A small suction fan is built from two flat discs with nine blades between them. This request is for the blade.
- The discs are 0.8 mm aluminium sheet, 108 mm across, with their inner faces 8 mm apart. The front one has a 42 mm eye.
- For each blade, both discs have two slots, 8 × 1 mm, on an arc of 43 mm radius. The slots lie 21° to each side of the blade's middle. The arc's centre is 26.9 mm from the fan's axis, and the slots' centres are 27.9 and 47 mm from it.
- The blade must hold the discs together and drive the front one.
- Speed is 24,000 rpm, or up to 27,000 rpm with a blocked hose. It must stand 29,000 rpm.
- The air is damp and carries fine dust.
- Nine go in each fan: 1,800,000 a year.

At 1.8 million a year the blade has to come off a strip with no separate fastener. I blank it from the same 0.8 mm 5052-H32 aluminium as the discs, curve it to 43 mm radius and stake it in place.

It is 8 mm high and 48 mm long, so it runs from 23 mm to 51.5 mm from the axis, just outside the eye to just inside the rim.

Each edge has two lugs, 7 mm long. They pass through the disc and are staked to heads 1.6 mm wide and 0.4 mm high, which overlap the 1 mm slot by about 0.3 mm a side.

The blade weighs about 0.9 g. At 29,000 rpm it pulls outward with 0.0009 × 3037² × 0.036 = 300 N, or 75 N a lug: 13 MPa of shear on 7 × 0.8 mm. Bending between the discs is higher, an estimated 90 MPa against a yield near 195, still to be tested.

The part in FreeCAD (millimetres):

```python
"""Impeller blade. Two lugs on each edge pass through the discs and are staked over.

The origin is the centre of the blade's arc, 26.9 mm from the fan's axis; z = 0 is the front disc's inner face.
"""

import math
import FreeCAD as App
import Part
from FreeCAD import Vector

FAN_T = 0.8
BLADE_H = 8
BLADE_L = 48
BLADE_R = 43
LUG_ANGLES = (-21, 21)
LUG_L = 7
LUG_HEAD = (1.6, 0.4)

ORIGIN = Vector(0, 0, 0)
Z_AXIS = Vector(0, 0, 1)


def blade_band(thick, length, z0, z1):
    """A length of the blade's backward curve."""
    arc = math.degrees(length / BLADE_R)
    r0, r1 = BLADE_R - thick / 2, BLADE_R + thick / 2
    section = Part.Face(Part.makePolygon([
        Vector(r0, 0, z0),
        Vector(r0, 0, z1),
        Vector(r1, 0, z1),
        Vector(r1, 0, z0),
        Vector(r0, 0, z0),
    ]))
    return section.revolve(ORIGIN, Z_AXIS, arc).rotated(ORIGIN, Z_AXIS, -arc / 2)


wide, high = LUG_HEAD

# The blade and its lugs are one curved strip, trimmed to this outline
outline = blade_band(wide, BLADE_L + 2, 0, BLADE_H)
heads = []
for angle in LUG_ANGLES:
    lug = blade_band(wide, LUG_L, -FAN_T - high, BLADE_H + FAN_T + high)
    outline = outline.fuse(lug.rotated(ORIGIN, Z_AXIS, angle))
    for z in (-FAN_T - high, BLADE_H + FAN_T):
        head = blade_band(wide, LUG_L, z, z + high)
        heads.append(head.rotated(ORIGIN, Z_AXIS, angle))

blade = blade_band(FAN_T, BLADE_L, -FAN_T, BLADE_H + FAN_T).common(outline)
blade = blade.multiFuse(heads).removeSplitter()

result = blade
Part.show(result)
```
